When a pool cleaner reaches a wall it should roll along it and turn away, not stall. Design the free-turning piece that touches the wall first.

Its axis is the hose tube, rising forward at 45°. It turns on a journal of 48 mm, which narrows to 47.6 mm at its top, between a lower shoulder of 54 mm and an upper one of 52.8 mm, 18.6 mm apart. With the floor under the centre of the cleaner's disc as datum, the lower shoulder's centre is 251.5 mm forward and 278.5 mm up. The disc reaches 210 mm forward and must not get to the wall before your part. The whole cleaner may stand no higher than 430 mm.

Contact with a wall or ladder brings up to 15 N at the outer edge, along the axis. Vinyl liners must not be cut. It hangs far forward on a light machine, so every gram counts. Expect chlorinated water, grit and strong sun, and plan for 60,000 a year.

A ring gives the wall the same edge at any angle, and only its rim and a few spokes weigh anything. At 300 mm across it reaches about 350 mm forward, 140 mm beyond the disc, and stands about 377 mm high.

PP is light, tough when knocked and cheap, and it runs on a wet journal without a bearing. The hub is 18 mm long. Its bore narrows upward as the journal does, from 49 to 48.6 mm, so it has 0.5 mm a side and 0.6 mm along the axis, room for grit to wash out.

The rim is 11 mm wide and 4.4 mm thick, with edges rounded by 2 mm for the liner. Three cranked spokes arch up to the hub. Each is a T: a strap 3.2 mm thick at the hub and about 2.5 mm at the rim, with a rib below that deepens toward the hub, where the moment is greatest. If one spoke takes all 15 N, it bends at up to about 30 MPa, which PP bears only for a moment.

It is injection moulded in two halves, parted along the middle of spokes and rim.

CAD program (CadQuery, mm):

```python
"""Deflector. A ring on three arched spokes of T section; it rolls along walls and steers the cleaner out of corners.

The origin is the centre of the hub's foot, on the journal's lower shoulder; Z runs up the hose tube.
"""

import math
import cadquery as cq

DEFLECTOR_D = 300
DRAFT, CORE_DRAFT = 1, 0.6
LEAD_IN = 0.5
RUNNING_PLAY = 0.3
HUB_H = 18
HUB_WALL = 3.2
JOURNAL_R = 24
HUB_FLANGE_R, ARCH_R0, ARCH_RADIUS, SPOKE_T = 37, 30, 232, 3.2
BUMPER_W, BUMPER_T, BUMPER_Z, BUMPER_GROOVE_R = 11, 4.4, -12, 143.2
SPOKES, SPOKE_FLARE, SPOKE_BEND, SPOKE_RIB_T = 3, 10, 8, 3.8
SPOKE = [(20, -2, 10), (72, -9, 7.5), (87, 0, 7), (144, 0, 5)]  # along, aside, half width
SPOKE_RIB_ROOT = [(25, -2.5, 5.5), (29, -3.3, SPOKE_RIB_T / 2)]  # the rib flares into the hub
SPOKE_RIB_FOOT = [(25.5, 0.6), (50, 2), (72, 2.5), (90, 0), (110, -3.5), (128, -6.5)]  # radius, z of the rib's lower edge


def slope(length, angle=CORE_DRAFT):
    return length * math.tan(math.radians(angle))


def outline(corners):
    """A sketch through corners (u, v) or (u, v, radius)."""
    sketch = cq.Sketch().polygon([c[:2] for c in corners + corners[:1]])
    for u, v, radius in (c for c in corners if len(c) > 2 and c[2]):
        sketch = sketch.vertices(cq.selectors.NearestToPointSelector((u, v, 0))).fillet(radius).reset()
    return sketch


def turned(corners):
    """A round piece from half its section: corners (radius, z)."""
    return cq.Workplane("XZ").placeSketch(outline(corners)).revolve(360, (0, 0, 0), (0, 1, 0))


def arch(radius):
    """The height of a spoke's top over the foot of the hub."""
    return HUB_H - ARCH_RADIUS + math.sqrt(ARCH_RADIUS**2 - max(radius - ARCH_R0, 0) ** 2)


def spoke(rows):
    """The plan of a cranked spoke, from rows (along, aside, half width)."""
    bends = [0] + [SPOKE_BEND] * (len(rows) - 2) + [0]
    left, right = ([(u, v + side * half, bend) for (u, v, half), bend in zip(rows, bends)] for side in (1, -1))
    return outline(right + left[::-1])


def add_around(body, piece):
    """The body with the piece added at every spoke."""
    for i in range(SPOKES):
        body = body.union(piece.rotate((0, 0, 0), (0, 0, 1), i * 360 / SPOKES))
    return body


outer, bore = DEFLECTOR_D / 2, JOURNAL_R + RUNNING_PLAY
inner, low, high, groove = outer - BUMPER_W, BUMPER_Z - BUMPER_T / 2, BUMPER_Z + BUMPER_T / 2, BUMPER_GROOVE_R
edge = inner + 2.5
hub = [(bore + LEAD_IN, 0), (bore + HUB_WALL, 0, 0.6), (bore + HUB_WALL + 0.3, HUB_H - 1), (bore + 2, HUB_H), (bore, HUB_H), (bore + slope(HUB_H), LEAD_IN)]
bumper = [(inner, low, 1.6), (groove - 1, low, 0.6), (groove, low + 1.1, 0.4), (groove + 1, low, 0.6), (outer, low, 2), (outer, high, 2), (inner, high, 1.6)]

base = cq.Workplane("XY", origin=(0, 0, -2 * HUB_H))
plan = base.circle(outer).circle(inner + 1).extrude(4 * HUB_H)
plan = plan.union(cq.Workplane("XY", origin=(0, 0, -2 * HUB_H)).circle(HUB_FLANGE_R).extrude(4 * HUB_H))
arm = cq.Workplane("XY", origin=(0, 0, -2 * HUB_H)).placeSketch(spoke(SPOKE)).extrude(4 * HUB_H)
plan = add_around(plan, arm)
for radius in (HUB_FLANGE_R, inner + 1):
    plan = (
        plan.edges("|Z")
        .filter(lambda e: abs(math.hypot(e.Center().x, e.Center().y) - radius) < 1e-3)
        .fillet(SPOKE_FLARE)
    )

rib_plan = spoke(SPOKE_RIB_ROOT + [(u, v, SPOKE_RIB_T / 2) for u, v, _ in SPOKE[1:]])
rib_side = SPOKE_RIB_FOOT + [(r, arch(r) - SPOKE_T / 3) for r, _ in reversed(SPOKE_RIB_FOOT)]
rib = (
    cq.Workplane("XY")
    .placeSketch(rib_plan)
    .extrude(HUB_H - low, taper=DRAFT)
    .mirror("XY", (0, 0, HUB_H / 2))
    .intersect(cq.Workplane("XZ").placeSketch(outline(rib_side)).extrude(HUB_FLANGE_R, both=True))
)

skin = cq.Workplane("XZ")
for drop in (0, SPOKE_T):
    skin = (
        skin.moveTo(bore + 1, HUB_H - drop)
        .lineTo(ARCH_R0, HUB_H - drop)
        .tangentArcPoint((edge, arch(edge) - drop * 0.9), relative=False)
    )
skin = (
    skin.moveTo(bore + 1, HUB_H)
    .lineTo(bore + 1, HUB_H - SPOKE_T)
    .moveTo(edge, arch(edge))
    .lineTo(edge, arch(edge) - SPOKE_T * 0.9)
    .wire()
    .revolve(360, (0, 0, 0), (0, 1, 0))
)

deflector = skin.intersect(plan).union(turned(hub)).union(turned(bumper))
deflector = add_around(deflector, rib)

result = deflector
```
